The table frame of our mask aligner is open at the back. Design the panel that closes it, keeps the frame from racking and carries the hose fittings.

Datum: the frame's centre line at the legs' lower ends; x is to the right, seen from the front. The rear legs are 75 mm square tubes with 4.6 mm corner radii, 468 mm high, at x = ±510. Rails join them from 0 to 75 mm and from 313 to 373 mm up. All rear faces are flush.

Fittings (x, height):
- M12 x 1 hose unions at (-448, 423), (-416, 423), (-384, 423) and (-330, 298). Their threads are 9 mm long, their nuts 4 mm high.
- Hose tees, each with one M3 screw, at (-250, 131), (-125, 113) and (-277, 406).

Hoses are also tied to the inner face. Somebody may push the table sideways with 100 N. Clean room, 22 °C; 120 a year.

One flat sheet can close the back, brace it and hold the fittings. At 120 a year I laser-cut it, outline and holes together, without tooling. DC01 steel welds to the frame and takes the same powder coat.

It is 1,079 mm wide, 468 mm high and 1.5 mm thick. Each side edge lies 539.5 mm from the centre. The leg's flat face ends at 547.5 - 4.6 = 542.9 mm, so 3.4 mm of flat remains beside the edge for the weld.

Welded to the legs and the lower rail, the sheet works in shear. A 100 N push gives only 100 / (1,079 × 1.5) = 0.06 N/mm². The rails back it, so it needs no folds.

The unions get 12.5 mm holes and the tees 3.4 mm holes. With 1.5 mm of sheet and a 4 mm nut, 3.5 mm of the union's thread is still to spare.

The part in OpenSCAD (millimetres):

```openscad
// Rear panel.

$fn = 96;
eps = 0.01;

M3_CLEARANCE = 3.4;
THIN = 1.5;
TUBE = 75;
LEG_X = 510;
LEG_Z = 127;
LEG_H = 468;
FRAME_OUT_X = LEG_X + TUBE / 2;
SUPPLY_INLETS = [for (k = [0:2]) [-448 + k * 32, 550]];
TABLE_INLET = [-330, 425];
TEES = [[-258, 250], [-133, 232], [-285, 525]];
TEE_HOLE = [8, 8];

// Holes through the panel at [x, z] points.
module drill(d, points) {
    for (p = points)
        translate([p[0], -eps, p[1]])
            rotate([-90, 0, 0])
                cylinder(d = d, h = THIN + 2 * eps);
}

module rear_panel() {
    half_width = FRAME_OUT_X - 8;
    difference() {
        translate([-half_width, 0, 0])
            cube([2 * half_width, THIN, LEG_H]);
        translate([0, 0, -LEG_Z]) {
            drill(12.5, concat(SUPPLY_INLETS, [TABLE_INLET]));
            drill(M3_CLEARANCE, [for (t = TEES) t + TEE_HOLE]);
        }
    }
}

rear_panel();
```
